The upper barrel of a microscope objective needs a cover that bears its lettering and serves as the main grip for screwing the objective in, at up to 0.3 N·m.

Heights are from the front face of a fixed brass flange, 28.8 mm in diameter and 1 mm thick, positive toward the nose. Above the flange the same ring is 26.36 mm in diameter up to +5.5. It has a groove all round at +3, 2.4 mm wide, floor at radius 12.7, for one M2 x 3 set screw. The nose cap, 26.2 mm in diameter, runs from +13.5 to +21.4; the joint with it gets sealant against drips. Below, a 34 mm collar turns, with its top at −1.3, and must stay free.

The cover goes on from the nose. It is wiped with ethanol, and mass counts. 1,500 a year.

As the largest of the outside parts, this one gains most from aluminium: 6061, turned from tube and black anodised.

One 26.4 mm bore fits both the brass ring and the nose cap. On the ring it has 0.04 mm of play. At the cap it leaves a 0.1 mm gap, narrow enough to hold sealant. A 29 mm recess, 0.9 mm deep, drops over the flange, whose face sets the height, and the lower edge then stops 0.4 mm above the collar.

The outside tapers from 32.3 to 28.6 mm over the 22.2 mm length. The thick end is where the screw is, with 2.6 mm of wall, or about six turns of M2.

The groove runs all round, so the lettering can face any way, but torque then depends on friction. At 0.1 N·m the screw presses with about 250 N. With friction of 0.15 at the tip and the opposite wall, that holds 250 × 0.15 × 25.9 = 970 N·mm, three times the need. This should be tested.

The part in OpenSCAD (millimetres):

```openscad
// Name sleeve, nose end up. z = 0 is its lower edge, 0.9 below the front face of the brass flange.
// CLOSING_Z (the flange's rear face), NAME_Z (the lower edge) and NAME_SCREW_Z are heights from the objective's rear end.

$fn = 96;

EDGE = 0.2;   // broken edges
CLEAR = 0.2;  // play where nothing is centred
CLOSING_Z = 29.5;
CLOSING_D = 28.8;
CLOSING_FLANGE = 1;
NAME_Z = 29.6;
NAME_L = 22.2;
NAME_BIG = 32.3;
NAME_SMALL = 28.6;
NAME_BEVEL = 0.9;
NAME_BORE = 26.4;
NAME_SCREW = 2;
NAME_SCREW_Z = 33.5;
SLEEVE_SCREW_AT = -60;
NAME_SINK = 2.4;

// Half section of a turned piece. Outlines are [diameter, z].
module section(outside, inside) {
    polygon([
        for (p = outside) [p[0] / 2, p[1]],
        for (i = [len(inside) - 1 : -1 : 0]) [inside[i][0] / 2, inside[i][1]]
    ]);
}

// Places children at a radius, with their z outward from the axis.
module radial(angle, z, r = 0) {
    rotate([0, 0, angle])
        translate([r, 0, z])
            rotate([0, 90, 0])
                children();
}

// Radius at z of the cone that an outline has after its first edge.
function on_cone(outside, z) =
    let (a = outside[1], b = outside[2])
    (a[0] + (b[0] - a[0]) * (z - a[1]) / (b[1] - a[1])) / 2;

NAME_SEAT = CLOSING_Z + CLOSING_FLANGE - NAME_Z;
NAME_OUT = [
    [NAME_BIG - 2 * EDGE, 0],
    [NAME_BIG, EDGE],
    [NAME_SMALL, NAME_L - NAME_BEVEL],
    [NAME_SMALL - 2 * NAME_BEVEL, NAME_L]
];
NAME_IN = [
    [CLOSING_D + CLEAR, 0],
    [CLOSING_D + CLEAR, NAME_SEAT],
    [NAME_BORE, NAME_SEAT],
    [NAME_BORE, NAME_L]
];
NAME_HOLE_Z = NAME_SCREW_Z - NAME_Z;

// What tap and countersink take out of one wall.
module screw_hole(d, sink) {
    rotate_extrude()
        polygon([
            [0, -4],
            [d / 2, -4],
            [d / 2, (d - sink) / 2],
            [sink / 2 + 1, 1],
            [0, 1]
        ]);
}

module sleeve() {
    difference() {
        rotate_extrude()
            section(NAME_OUT, NAME_IN);
        radial(SLEEVE_SCREW_AT, NAME_HOLE_Z, on_cone(NAME_OUT, NAME_HOLE_Z))
            screw_hole(NAME_SCREW, NAME_SINK);
    }
}

sleeve();
```
